In each pole of a transfer switch, two fixed contacts lead the current from the cable terminals to a moving bridge. Datum: the pole's middle, on the contact's back face; y runs outward to the terminal.
- 40 A continuous in a closed panel, 2.5 kA short-time.
- A silver-nickel tip, 6 across, is joined to the front at y 9.5. The bridge presses on it with 9 N.
- A plastic bed, 10 wide, supports the contact from y 6 to 23.8. A 3 mm peg, 2 high, stands on it at y 17.
- The wall of an arc chute crosses at y 21.2 to 22.7. Its opening is 11.1 wide, and its edge at z 2 holds the contact down.
- Terminal cage: window 9 wide, y 24 to 36. Its M8 screw, at 3.5 N m, clamps the cable on the contact with about 3.5/(0.2 x 0.008) = 2.2 kN.
- Eight poles a unit, 20,000 units: 320,000 a year.

At 320,000 a year, a flat blank that one die cuts complete is the cheapest form, and nothing here asks for a bend. Electrolytic copper keeps the heat down, and silver plating keeps the clamped joint from oxidising.

The chute's edge sets the thickness at 2. In the cage the contact is 8 wide, 0.5 clear of the window on each side. That gives 16 mm², or 40/16 = 2.5 A/mm².

The peg's hole takes 3 out of the width. At 8 wide, only 10 mm² would remain beside it, or 4 A/mm². From y 6 to 22.7 the contact is therefore 10 wide, which leaves 14 mm² and 2.9 A/mm². This also leaves 2 of copper on each side of the tip.

The outer end lies at y 36, level with the cage's end, so there is copper under the cable over the full 12. The M8 screw clamps it at the middle of that length. The corners at both ends have a radius of 1.

CAD program (FreeCAD, mm):

```python
"""Fixed contact."""

import FreeCAD as App
import Part
from FreeCAD import Vector

TERMINAL_Y = 30
CAGE_L = 12
COPPER_T, COPPER_W = 2, 8
CONTACT_W, CONTACT_START, CONTACT_PEG_Y = 10, 6, 17
CHUTE_END = 22.7
PIN_D = 3

end, neck = TERMINAL_Y + CAGE_L / 2, CHUTE_END
blank = Part.makeBox(CONTACT_W, neck - CONTACT_START, COPPER_T,
                     Vector(-CONTACT_W / 2, CONTACT_START, 0))
tail = Part.makeBox(COPPER_W, end - neck, COPPER_T,
                    Vector(-COPPER_W / 2, neck, 0))
contact = blank.fuse(tail).removeSplitter()

# upright edges at the two ends
corners = [e for e in contact.Edges
           if abs(e.CenterOfMass.z - COPPER_T / 2) < 1e-4
           and (abs(e.CenterOfMass.y - CONTACT_START) < 1e-4
                or abs(e.CenterOfMass.y - end) < 1e-4)]
contact = contact.makeFillet(1, corners)

contact = contact.cut(Part.makeCylinder(PIN_D / 2, COPPER_T, Vector(0, CONTACT_PEG_Y, 0)))

result = contact
Part.show(result)
```
